Design the travelling cylinder of an air slide: 50 mm stroke, 6 bar, at least 240 N each way past a 10 mm rod.

- It bolts to a plate with four M3 screws at ±11.5, ±11.5 from the rod's axis. Distances below are from that plate.
- A gland 26 mm across fills the first 25 mm and carries an O-ring.
- The piston is 14 long, with its O-ring 4 mm from the rear end. Its rear face is at 27 with the slide forward, and at 77 with it back. It is put in from the plate's end.
- A magnetic switch on top, held by one M3 screw at 85 and 11.5 to the left, must sense a magnet in the piston.
- Air enters from above through two M5 elbows with 4 mm of thread.
- It runs in a channel 32 wide, with its floor 15 below the axis.
- Yearly need: 400.

For 240 N on the rod side at 0.6 N/mm² the bore has to be 25 mm: 0.6 × 491 less the rod's 79 mm² gives 247 N. The switch must see a magnet through the wall, which rules out plain steel. I mill the body from 6061-T6 bar, finish the bore with a boring head to Ra 0.4 and hard anodise it.

The body is 29 wide, which leaves 1.5 mm in the channel on either side. The thinnest wall, beside the gland, is also 1.5 mm and sees 0.6 × 13/1.5 = 5 MPa.

The mouth is 26 mm wide for its first 29 mm. The piston's seal so passes the rear port untouched on its way in, and a chamfer then leads it into the bore.

Both ports sit 5.5 mm off the centre line. On the centre the rear one would have only 3.5 mm of wall at its middle for a 4 mm thread; here it has 4.7. The closed end is 4 thick, and the piston stops 3 mm short of it.

CAD program (build123d, mm):

```python
"""Slide cylinder."""

import math
from build123d import *

ROD_Z = 28  # slide
PITCH = {2.5: 0.45, 3: 0.5, 4: 0.7, 5: 0.8, 6: 1, 8: 1.25}  # ISO metric coarse
TAP_DRILL = {2.5: 2.05, 3: 2.5, 4: 3.3, 5: 4.2, 6: 5, 8: 6.8}
LEAD = 0.5  # lead-in chamfer
PORT_M = 5  # air ports
CARRIAGE_Y = (93, 233)
END_T = 10
BAY_Y = (CARRIAGE_Y[0] + END_T, CARRIAGE_Y[1] - END_T)
SLIDE_BORE = 25
CYLINDER_W, CYLINDER_Z, CYLINDER_END, CYLINDER_FLOOR = 29, (13.5, 44.5), 201, 197
CYLINDER_SCREWS = [(x, ROD_Z + dz) for x in (-11.5, 11.5) for dz in (-11.5, 11.5)]
CYLINDER_PORTS = [(-5.5, 129), (5.5, 193.5)]
GLAND_D, GLAND_SEAT_END = 26, 132  # wider than the piston's seal, which passes the rear port untouched
SWITCH_X = -11.5
SWITCH_SCREW_Y = 188
CYLINDER_AT = Vector(0, BAY_Y[0], ROD_Z)
STANDING = (Align.CENTER, Align.CENTER, Align.MIN)


def wide(width, middle=0):
    return middle - width / 2, middle + width / 2


def slab(o, x, y, z, mode=Mode.ADD):
    """A box between three pairs of limits."""
    with Locations(Vector(sum(x), sum(y), sum(z)) / 2 - o):
        Box(*(abs(b - a) for a, b in (x, y, z)), mode=mode)


def mouths(o, axis, spots, start, end):
    """Places at station `start` of that axis, looking toward `end`."""
    k = "xyz".index(axis)
    way = Vector(*[math.copysign(1, end - start) * (i == k) for i in range(3)])
    return Locations(*[Plane(Vector(*spot[:k], start, *spot[k:]) - o, z_dir=way) for spot in spots])


def holes(o, axis, spots, d, start, end, lead=0):
    """Plain holes, with a 45 degree chamfer of width `lead` at their mouths."""
    with mouths(o, axis, spots, start, end):
        Cylinder(d / 2, abs(end - start), align=STANDING, mode=Mode.SUBTRACT)
        if lead:
            Cone(d / 2 + lead, d / 2, lead, align=STANDING, mode=Mode.SUBTRACT)


def tapped(o, axis, spots, m, start, depth):
    """Blind threads; `depth` has the sign of the way in, and the tap drill goes two pitches further."""
    holes(o, axis, spots, TAP_DRILL[m], start, start + depth + math.copysign(2 * PITCH[m], depth))
    holes(o, axis, spots, m, start, start + depth)


o, rear, top = CYLINDER_AT, BAY_Y[0], CYLINDER_Z[1]
with BuildPart() as cylinder:
    slab(o, wide(CYLINDER_W), (rear, CYLINDER_END), CYLINDER_Z)
    holes(o, "y", [(0, ROD_Z)], GLAND_D, rear, GLAND_SEAT_END, LEAD)
    holes(o, "y", [(0, ROD_Z)], SLIDE_BORE, GLAND_SEAT_END, CYLINDER_FLOOR, (GLAND_D - SLIDE_BORE) / 2)
    tapped(o, "y", CYLINDER_SCREWS, 3, rear, 7)
    holes(o, "z", CYLINDER_PORTS, PORT_M, top, ROD_Z)
    tapped(o, "z", [(SWITCH_X, SWITCH_SCREW_Y)], 3, top, -6)

result = cylinder.part
```
